Field crews pull a 6.7 kg battery straight up out of a drone many times a day. This is the grip on top of the battery.

- It sits on a flat lid. Datum: the lid's centre.
- Under it is a finger well, 54 mm wide, 108 mm long and 18.4 mm deep, centred on the datum.
- The lid has pilots for two 4.2 mm thread-forming screws, 13 mm long with 8 mm heads, at 66 mm either side of the datum along the well.
- Fingers reach in from both sides of the grip.
- A jerk when the battery sticks counts as 200 N at the middle.
- It is used outdoors, wet, and with dirty hands.
- 10,000 a year are needed.

A bar across the well is enough. I make it 26 mm wide at the screws and 160 mm long, so that it rests on the lid beyond both of them. It stands only 11 mm high. Kept up across the well, the 26 mm would leave 14 mm on each side, which is too tight: a man's finger is often 15 mm or more thick at its end joint, and a thumb thicker still, so they couldn't hook well under the bar. So it narrows to 16 mm over its middle 96 mm, which leaves 19 mm on each side.

A solid bar this thick would sink and warp in the mould, so it is hollow from below, with 2.8 mm sides and a 3 mm top. The jerk bends it with 200 × 132 / 4 = 6,600 N mm. In the narrow middle, with its rims rounded, the channel's modulus is about 128 mm³, which gives 52 MPa, and PA6-GF30 carries that even when damp.

Each screw has a round boss that stands on the lid. Its head sinks into a 9.4 mm recess and bears on 3 mm of plastic, leaving 10 mm of thread for the lid. The sides lean in by 5 degrees and the top edge is chamfered by 2 mm, for the hand and for release from the mould. The fingers pull on the rims below, which are only 2.8 mm wide; with sharp edges, they could cut wet fingers in a jerk. So both edges of each rim are rounded by 1 mm, and the mould parts at the top of the outer round, 1 mm above the lid.

The model, in CadQuery:

```python
"""Battery grip."""

import math
import cadquery as cq

UP = cq.Vector(0, 0, 1)


def tan(degrees):
    return math.tan(math.radians(degrees))


def mirrored(half):
    """A whole outline from its corners at u > 0."""
    return [*half, *[(-u, *rest) for u, *rest in reversed(half)]]


def outline(corners, height, inset=0):
    """A wire through corners (u, v, radius), drawn in all round by inset."""
    points = [cq.Vector(u, v, 0) for u, v, _ in corners]
    bends = []
    for k, point in enumerate(points):
        come = (point - points[k - 1]).normalized()
        go = (points[(k + 1) % len(points)] - point).normalized()
        turn = math.atan2(come.cross(go).z, come.dot(go))
        point = point + UP.cross(come + go) * (inset / (1 + come.dot(go)))
        reach = (corners[k][2] - math.copysign(inset, turn)) * math.tan(abs(turn) / 2)
        bends.append((point - come * reach, point + go * reach))
    first = bends[-1][1]
    sketch = cq.Workplane("XY", origin=(0, 0, height)).moveTo(first.x, first.y)
    for start, end in bends:
        sketch = sketch.lineTo(start.x, start.y).tangentArcPoint((end.x, end.y), relative=False)
    return sketch.close().val()


def pad(corners, height, draft, edge, inset=0):
    """An extrusion from z = 0 that narrows by its draft and has a chamfered top edge."""
    shoulder = height - edge
    drawn_in = inset + shoulder * tan(draft)
    levels = [(0, inset), (shoulder, drawn_in), (height, drawn_in + edge)]
    wires = [outline(corners, z, i) for z, i in levels]
    return cq.Workplane(obj=cq.Solid.makeLoft(wires, True))


def boss(places, d, start, end, draft):
    """Round bosses or cored holes, d across at start and narrower by the draft at the lower end."""
    depth = start - end
    cone = cq.Solid.makeCone(
        d / 2 - depth * tan(draft), d / 2, depth, pnt=cq.Vector(0, 0, end), dir=UP
    )
    return cq.Workplane("XY").pushPoints(places).eachpoint(lambda loc: cone.moved(loc))


GRIP_SCREWS = [(0, 66), (0, -66)]
GRIP = mirrored([(13, -80, 6), (13, -56, 6), (8, -50, 5), (8, 50, 5), (13, 56, 6), (13, 80, 6)])  # narrow over the well, for the fingers
GRIP_H, GRIP_SEAT = 11, 3

hollow = pad(GRIP, GRIP_H - 3, inset=2.8, draft=5, edge=1).cut(
    boss(GRIP_SCREWS, 14.5, GRIP_H, 0, draft=2)
)
grip = pad(GRIP, GRIP_H, draft=5, edge=2).cut(hollow)

grip = (
    grip.faces("<Z")
    .faces(cq.selectors.AreaNthSelector(-1))  # the bosses' feet are smaller
    .edges()
    .fillet(1)  # the fingers pull here
)

grip = grip.cut(boss(GRIP_SCREWS, 9.4, GRIP_H, GRIP_SEAT, draft=2))
grip = grip.cut(cq.Workplane("XY").pushPoints(GRIP_SCREWS).circle(4.5 / 2).extrude(GRIP_SEAT))

result = grip
```
